An aircraft is balanced by moving its battery. Design the tray that holds the battery and fixes it in one of three places, 8 mm apart fore and aft, without tools.

The battery is 52 long (fore and aft), 128 wide and 50 high, and weighs 720 g. The tray stands on a floor 2 thick and 128 wide. The floor has 4.4 holes on a rectangle of 32 fore and aft by 112 across, repeated at each of the three places. Walls in front and behind stand 72 apart, with the middle place halfway between them. A strap 20 wide goes across the top of the battery, down both ends at 64 from the centre, and under the floor; it ties everything down.

The worst load is 8 g, 57 N in any direction. Frost and damp occur, and crews handle it in gloves. 100 a year, and every gram counts.

The strap holds the battery down, so the tray only has to stop it sliding. That allows a very light part, and sintered PA12 makes its thin corners and pegs in one piece without a mould.

Four pegs, 4 mm across and 2 long, drop into the floor's holes. 57 N shared by four is 14 N each, about 1 MPa in shear. Lifting the tray and setting it down 8 mm on changes the balance.

The battery stands between four corners 10 mm high with 1.5 mm walls and 0.3 mm of play. The sides between them are left out, and so is the middle of the 1 mm base, to save weight. Notches at both ends let the strap lie flat against the battery.

Over its walls the tray is 55.6 mm long. At either end place that leaves 0.2 mm to the bay's wall, so the three places use all the room there is.

CAD program (OpenSCAD, mm):

```openscad
// Battery sled. Its four corners hold the battery; the strap ties both down on the floor.

$fn = 96;
eps = 0.01;

PLY = 2;
TRIM_PEGS = [32, 112];
TRIM_PEG_D = 4;
SLED_T = 1;
SLED_WALL = 1.5;
SLED_PLAY = 0.3;
SLED_CORNER = [16, 30, 10];
BATTERY = [52, 128, 50];
PEG_CHAMFER = 0.4;

inside = [BATTERY[0] + 2 * SLED_PLAY, BATTERY[1] + 2 * SLED_PLAY];
length = inside[0] + 2 * SLED_WALL;
width = inside[1] + 2 * SLED_WALL;

module rounded_rectangle(x, y, r) {
    offset(r = r)
        square([x - 2 * r, y - 2 * r], center = true);
}

module peg() {
    translate([0, 0, -PLY])
        hull() {
            cylinder(d = TRIM_PEG_D - 2 * PEG_CHAMFER, h = PLY);
            translate([0, 0, PEG_CHAMFER])
                cylinder(d = TRIM_PEG_D, h = PLY - PEG_CHAMFER + SLED_T / 2);
        }
}

module sled() {
    difference() {
        linear_extrude(SLED_T + SLED_CORNER[2])
            rounded_rectangle(length, width, SLED_WALL);

        // Room for the battery, open between the corners
        translate([0, 0, SLED_T])
            linear_extrude(SLED_CORNER[2] + eps) {
                square(inside, center = true);
                square([length - 2 * SLED_CORNER[0], width + 2 * eps], center = true);
                square([length + 2 * eps, width - 2 * SLED_CORNER[1]], center = true);
            }

        // Floor opening and strap notches
        translate([0, 0, -eps])
            linear_extrude(SLED_T + 2 * eps) {
                rounded_rectangle(length - 16, TRIM_PEGS[1] - 16, 8);
                for (y = [-width / 2, width / 2])
                    translate([0, y])
                        square([length - 2 * SLED_CORNER[0], width - BATTERY[1]], center = true);
            }
    }

    for (x = [-TRIM_PEGS[0] / 2, TRIM_PEGS[0] / 2], y = [-TRIM_PEGS[1] / 2, TRIM_PEGS[1] / 2])
        translate([x, y, 0])
            peg();
}

sled();
```
